This piece closes the underside of a cleaning robot, 300,000 a year. Datum: body centre on the floor; x right, y ahead, z up, in mm.

- Chassis face at z 11; nothing below z 7. The front edge, about 157 from (0, -4), must ride up door bars.
- Holds a 0.4 kg battery in a bay at x ±66.8, y 64 to 103.
- Pilots for 2.2 screws: (±101.5, -41), (±80, 79), (±52, 112).
- A floating roller deck fills x ±95, y -33 to 44. Its 5 mm pivots, at y 48, z 15, x -29 and 62, lie in slots open downward and must stay up. Its rear tabs, at x ±65, y -35 to -31.5, rest here when the robot is lifted. Its fins pass at x -26 and 59, y 34 to 54. The lugs of its guard, 13 wide at x -35 and 40, reach back to y -34.3 and rise past the plate as the deck floats.
- Keep clear: wheel openings, x ±108 to ±152, y -52 to 44, and screw heads, 5.5 across, at (±122, 63.5); caster, 42 across at (0, 131); charging pads at (±34, 131), with seats and tags up to 16 wide from y 114 to 140; brush hub, 19 across at (117, 85); 14 mm sensor at (-112, 88); stair sensors, 16 x 8, at (±52, 143) and (±138, 73); screwdriver access at (±66, 126) and (±77, 68).

Only 4 mm is free under the chassis, so the cover is a flat 2 mm plate, from z 9 to 11, and the screw heads take 1.8 mm of the rest. It is moulded in PC-ABS: one shot gives all the openings, and the material is tough enough for a face that meets door bars.

The plate runs right across the battery bay and is held by six screws through 2.4 mm holes. Two small posts rise from it to z 12.4. They stand 0.1 mm under the deck's pivots and close their slots, so the pivots need no caps.

A strip behind the deck's opening reaches 2 mm or so under the rear tabs and is the deck's lower stop. 

The front edge has a 45 degree bevel, 1.5 mm high, so that a bar slides under it. The caster's opening runs out to the front edge. Holes of 7.8 mm let a driver through to the screws above.

The two front stair sensors have openings 17 mm wide, which start 0.5 mm behind the sensor. Openings 20 mm wide that start 1.5 mm further in would leave only 0.4 mm of plate beside each charging pad's opening, too little to fill or hold, and the front edge on each side of the caster would hang by a web 3.5 mm wide. These leave 1.9 mm, a second web for that edge. Their corners have a radius of only 1.5 mm, to keep clear of the sensor's.

The brush hub's opening runs straight out to the front edge in a gap 25 mm wide. A closed 22 mm hole would break through the edge by 0.4 mm and leave knife-thin points there, and a gap of 22 mm would leave a sliver under 1 mm wide beside the rear stair sensor's opening. At 25 mm the gap runs into that opening, and no sliver is left.

CAD program (FreeCAD, mm):

```python
"""Bottom cover."""

import FreeCAD as App
import Part
from FreeCAD import Vector
import math

SMALL_CLEAR = 2.4
BODY_R = 175
BUMPER_TRAVEL = 4
BRUSH_AT = (117, 85)
FLOOR_Z = 11
COVER_Z = 9
TUB_AT = (0, -BUMPER_TRAVEL)
BEVEL_R = 157.6  # radius of the front edge, about TUB_AT
NICHE_X = 95.2
TOWERS = [(s * x, y, z) for x, y, z in ((66, 126, 58), (77, 68, 58), (128, -70, 58), (46, -143, 35)) for s in (1, -1)]
COVER_SCREWS = [(s * x, y) for x, y in ((101.5, -41), (80, 79), (52, 112)) for s in (1, -1)]
CLIFFS = [(152, 70, 18), (152, 110, 18), (156, 28, 16), (156, 152, 16)]  # radius, angle, height of its ear
CLIFF_SIZE = (16, 8)
CARPET_AT = (-112, 88)
CARPET_D = 14
CHARGE_X = 34
CHARGE_Y = 131
CHARGE_SIZE = 16
CASTER_Y = 131
CASTER_CUP_D = 42
BRUSH_DECK_Y = (-32, 35)
DECK_PIVOT, DECK_FINS, DECK_STUB = (48, 15), (-26, 59), 5
GUARD_HOOKS_X = (-35, 40)


def polar(r, angle, centre=(0, 0)):
    return centre[0] + r * math.cos(math.radians(angle)), centre[1] + r * math.sin(math.radians(angle))


def by_fins(out, y):
    """Places beside the brush deck's two fins."""
    return [(x + s * out, y) for x, s in zip(DECK_FINS, (-1, 1))]


def box(x0, x1, y0, y1, r=0, z0=COVER_Z, z1=FLOOR_Z):
    block = Part.makeBox(x1 - x0, y1 - y0, z1 - z0, Vector(x0, y0, z0))
    if r:
        upright = [e for e in block.Edges if abs(e.CenterOfMass.z - (z0 + z1) / 2) < 0.01]
        block = block.makeFillet(r, upright)
    return block


def boxes(length, width, *places, r=0, z0=COVER_Z, z1=FLOOR_Z):
    """Blocks, each at (x, y) or (x, y, angle)."""
    blocks = []
    for p in places:
        block = box(-length / 2, length / 2, -width / 2, width / 2, r, z0, z1)
        block.rotate(Vector(0, 0, 0), Vector(0, 0, 1), p[2] if len(p) > 2 else 0)
        block.translate(Vector(p[0], p[1], 0))
        blocks.append(block)
    return blocks


def discs(d, *places):
    return [Part.makeCylinder(d / 2, FLOOR_Z - COVER_Z, Vector(p[0], p[1], COVER_Z)) for p in places]


def both(*points):
    return [(s * p[0], *p[1:]) for p in points for s in (1, -1)]


def make_bottom_cover():
    """Shuts the battery bay, keeps the deck's pivots, and is the deck's lower stop."""
    y, z = DECK_PIVOT
    thickness = FLOOR_Z - COVER_Z
    front = box(-140, 140, 67.5, BODY_R).common(discs(2 * BEVEL_R, TUB_AT)[0])
    bevel = Part.makeCone(BEVEL_R - 1.5, BEVEL_R - 1.5 + thickness, thickness, Vector(*TUB_AT, COVER_Z))
    front = front.common(bevel)
    cover = front.fuse(box(-106.5, 106.5, -46, 70, 3)).removeSplitter()
    cover = cover.cut(box(-NICHE_X - 0.2, NICHE_X + 0.2, BRUSH_DECK_Y[0] - 1.2, y - 3.5, 2))
    cover = cover.cut(discs(7.8, *[t for t in TOWERS if t[1] > 0]))  # the top shell's screws are reached through it
    cover = cover.cut(boxes(3.6, 20, *by_fins(-0.3, y - 4)) + boxes(14, 5, *[(x, BRUSH_DECK_Y[0] - 1.3) for x in GUARD_HOOKS_X]))
    cover = cover.fuse(boxes(2.4, DECK_STUB, *by_fins(3.2, y), z0=FLOOR_Z, z1=z - DECK_STUB / 2 - 0.1))
    for sensors, play, out in ((CLIFFS[:2], 1, 6.5), (CLIFFS[2:], 4, 5)):  # the front two fit closely, to leave a web beside the charging pads' openings
        cover = cover.cut(boxes(CLIFF_SIZE[0] + play, CLIFF_SIZE[1] + 14, *[(*polar(r + out, a), a - 90) for r, a, _ in sensors], r=1.5))
    cover = cover.cut(discs(CASTER_CUP_D + 2, (0, CASTER_Y)))
    cover = cover.cut(box(-12, 12, CASTER_Y, 170))
    cover = cover.cut(boxes(CHARGE_SIZE + 1, 27, *both((CHARGE_X, CHARGE_Y - 3.8)), r=2))
    cover = cover.cut(boxes(40, 25, (*polar(9, 37, BRUSH_AT), 37), r=12))  # the brush hub's gap runs out to the front edge
    cover = cover.cut(discs(CARPET_D + 2, CARPET_AT) + discs(SMALL_CLEAR, *COVER_SCREWS))
    return cover.removeSplitter()


result = make_bottom_cover()
Part.show(result)
```
